The laminated core of a servo motor is also its outer body. At each end, 2.5 mm of its length has to centre an aluminium shield and leave room for the coil ends. This part is repeated to fill that length.

- Outline, as the core: 94.5 across flats, lobes 58.5 wide, edges R1.75, recesses R8.25.
- Shield pilot: 78.9 across, 2 mm long.
- Rear shield's hollow: at the pegs' places it reaches past the pilot, to side walls 42.6 mm from the axis.
- Four M6 tie screws at (42.5, −19) from the axis, and every 90°; they must not carry shear.
- One 3 mm spring pin at (44.2, −26.2), which clocks the shield and bites for earth.
- Neighbouring core sheets: 0.5 mm M400-50A strip, joined by 3 mm round half-sheared pegs at (40.3, 13) and every 90°.
- Earth must pass from piece to piece.
- 200,000 a year.

Five stamped rings of the core's own 0.5 mm strip fill the 2.5 mm. They run on the same kind of press tool and interlock with the core, so no separate spacer has to be machined or joined.

The 79 mm bore takes the pilot with 0.1 mm of play. It is cut in one stroke with the outline, which keeps shield and body concentric. The tie holes are 6.6 mm, so the screws pass freely; only 1.45 mm of metal lies outside them, which is why they must not carry shear. The pin's hole is 3 mm, and the pin's spring makes it bite into the bare edges.

Each sheet has four pegs pushed out by 0.3 mm. They are 0.02 mm larger than the hollows they enter, so their bare flanks grip and carry earth. All pegs point to the rear; those of the last sheet stand free in the rear shield's hollow, 0.8 mm from its wall, so they don't hold the shield off.

The part in build123d (millimetres):

```python
"""End sheet."""

import math
from build123d import *

FRAME = 96
LOBE = 60
EDGE_R = 2.5
RECESS_R = 7.5
STACK_INSET = 0.75
SHEET = 0.5
PILOT_D = 79
EARTH_PIN_AT = (44.2, -26.2)
EARTH_PIN_D = 3
TIE_AT = (42.5, -19)
TIE_D = 6
CLEARANCE = {3: 3.4, 4: 4.5, 5: 5.5, 6: 6.6}
TEETH = 9
BORE_D, TOOTH_W, TIP_BACK, SLOT_MOUTH, SLOT_R = 37.6, 8, 20, 3.2, 0.5
SLOT_FLOOR, FLOOR_TILT, FLOOR_R = 35.9, 7, 5  # the floor has two facets, each tilted toward its tooth
LOCK_AT, LOCK_D, LOCK_H, LOCK_GRIP = (40.3, 13), 3, 0.3, 0.02  # half-sheared interlocks: their bare flanks join and earth every sheet


def turned(x, y, angle):
    c, s = math.cos(math.radians(angle)), math.sin(math.radians(angle))
    return x * c - y * s, x * s + y * c


def swung(corners, angle):
    return [(*turned(x, y, angle), *rest) for x, y, *rest in corners]


def around(corners, count):
    return [c for k in range(count) for c in swung(corners, 360 * k / count)]


def mirrored(corners):
    return [(x, -y, *rest) for x, y, *rest in corners[::-1]]


def figure(corners, plane=Plane.XY):
    """A sketch through corners (x, y) or (x, y, radius)."""
    with BuildSketch(plane) as sketch:
        with BuildLine():
            FilletPolyline([c[:2] for c in corners], radius=[c[2] if len(c) > 2 else 0 for c in corners], close=True)
        make_face()
    return sketch.sketch


def level(z):
    return Plane.XY.offset(z)


def bores(places, d, depth, plane):
    """Flat-bottomed holes from a plane, against its normal."""
    with BuildPart() as holes:
        with BuildSketch(plane):
            with Locations(*places):
                Circle(d / 2)
        extrude(amount=-depth)
    return holes.part


def body_corners(inset=0, recess=RECESS_R, scoop=0):
    side, lobe = FRAME / 2 - inset, LOBE / 2 - inset
    return around([(side, -lobe, EDGE_R - inset), (side, lobe, EDGE_R - inset), (lobe - scoop, lobe - scoop, recess + inset)], 4)


TIE_PLACES = around([TIE_AT], 4)
LOCK_PLACES = around([LOCK_AT], 4)
HALF_PITCH = 180 / TEETH


def slot_corners(inset=0, radius=SLOT_R):
    """The corners of a slot that lies along +x: under a tooth's tip, at its root, in the floor's middle, and back by the next tooth."""
    side, floor, slant = TOOTH_W / 2 + inset, SLOT_FLOOR - inset, math.radians(HALF_PITCH - FLOOR_TILT)
    flank = swung([(TIP_BACK + inset, side, radius), ((floor - side * math.sin(slant)) / math.cos(slant), side, radius)], -HALF_PITCH)
    return [*flank, (floor / math.cos(math.radians(FLOOR_TILT)), 0, FLOOR_R - inset), *mirrored(flank)]


def behind_tip(inset, across):
    """In a slot that lies along +x: the x of the place that lies inset behind a tooth's tip, and so far across from the slot's middle."""
    slant = math.radians(HALF_PITCH)
    return (TIP_BACK + inset - across * math.sin(slant)) / math.cos(slant)


def slot_outline(angle):
    mouth = [(BORE_D / 2 - 2, -SLOT_MOUTH / 2, 0.3), (behind_tip(0, SLOT_MOUTH / 2), -SLOT_MOUTH / 2, 0.3)]
    return swung([*mouth, *slot_corners(), *mirrored(mouth)], angle)


bore = PILOT_D
slots = ()

with BuildPart() as sheet:
    with BuildSketch():
        add(figure(body_corners(STACK_INSET)))
        Circle(bore / 2, mode=Mode.SUBTRACT)
        for angle in slots:
            add(figure(slot_outline(angle)), mode=Mode.SUBTRACT)
        with Locations(*TIE_PLACES):
            Circle(CLEARANCE[TIE_D] / 2, mode=Mode.SUBTRACT)
        with Locations(EARTH_PIN_AT):
            Circle(EARTH_PIN_D / 2, mode=Mode.SUBTRACT)
    extrude(amount=SHEET)
    add(bores(LOCK_PLACES, LOCK_D + LOCK_GRIP, LOCK_H, level(SHEET + LOCK_H)))
    add(bores(LOCK_PLACES, LOCK_D, LOCK_H, level(LOCK_H)), mode=Mode.SUBTRACT)

result = sheet.part
```
